An electric cylinder tilts our treadmill's deck by pushing a fork that hangs under the deck's side beam. The fork has two equal cheeks; design one cheek.

Datum: the axis of the fork's pin, with the deck level. The pin is 25 mm and passes through the cylinder's rod end, whose ball is 20 mm wide and sits between the cheeks. A steel foot plate, 260 mm long, lies 175 mm above the pin. The pitch axis is 280 mm above the pin, and the deck turns 10° either way.

The cylinder pushes 10.5 kN continuously and 19 kN at peak, both ways. Just past full tilt the cheek's edge must land square on a rubber buffer: 50 mm across, upright face 85 mm from the datum, centre 5 mm above it. 50 cheeks a year.

Each cheek takes half of 19 kN. It is 10 mm S355 plate, cut by laser, because the outline holds all the function.

Round the pin the end has a radius of 35 mm. From there both edges start at 10° to the upright, so at full tilt the edge stands vertical and meets the buffer's upper half squarely. The pin has then moved 49 mm, which brings the edge to about 84 mm, just short of the buffer's face.

Higher up the edges curve out to a root 210 mm wide, which gives a long weld on the 260 mm foot. Bending is worst about 80 mm above the pin: 9,500 N x 80 mm on a section 115 mm wide gives 34 MPa. The pin presses on the eye with 38 MPa.

The eye is cut undersize and reamed in line with its partner's after welding, so that the pin enters both.

The part in build123d (millimetres):

```python
"""Pitch lever. Its edge stands square to the lever buffer at full pitch, and flares toward the root."""

from math import cos, radians, sin
from build123d import *

PIVOT_Z = 375  # height of the pitch axis above the floor
PITCH = 10
LEVER = 280
LEVER_T = 10
LEVER_BASE = 210
LEVER_END = 35
PIN_D = 25
LEVER_FOOT_T = 20
BEAM_LOW = 290
SIDES = (-1, 1)
UP = (0, 0, 1)
PIN_Z = PIVOT_Z - LEVER


def holes(points, d, depth, way=UP):
    """Holes that start at points in a face which looks along way."""
    for p in points:
        with Locations(Plane(p, z_dir=way)):
            Cylinder(d / 2, depth, align=(Align.CENTER, Align.CENTER, Align.MAX), mode=Mode.SUBTRACT)


def lean(length, angle, start=(0, 0)):
    """The point that lies length from start, angle off the upright."""
    return (start[0] + length * sin(radians(angle)), start[1] + length * cos(radians(angle)))


root, (x, y) = (LEVER_BASE / 2, BEAM_LOW - LEVER_FOOT_T - PIN_Z), lean(LEVER_END, 90 + PITCH)
with BuildPart() as p:
    with BuildSketch():
        with BuildLine():
            for s in SIDES:
                TangentArc((s * x, y), (s * root[0], root[1]), tangent=lean(1, s * PITCH))
            Line(root, (-root[0], root[1]))
            ThreePointArc((-x, y), (0, -LEVER_END), (x, y))
        make_face()
    extrude(amount=LEVER_T)
    holes([(0, 0, LEVER_T)], PIN_D, LEVER_T)

result = p.part
```
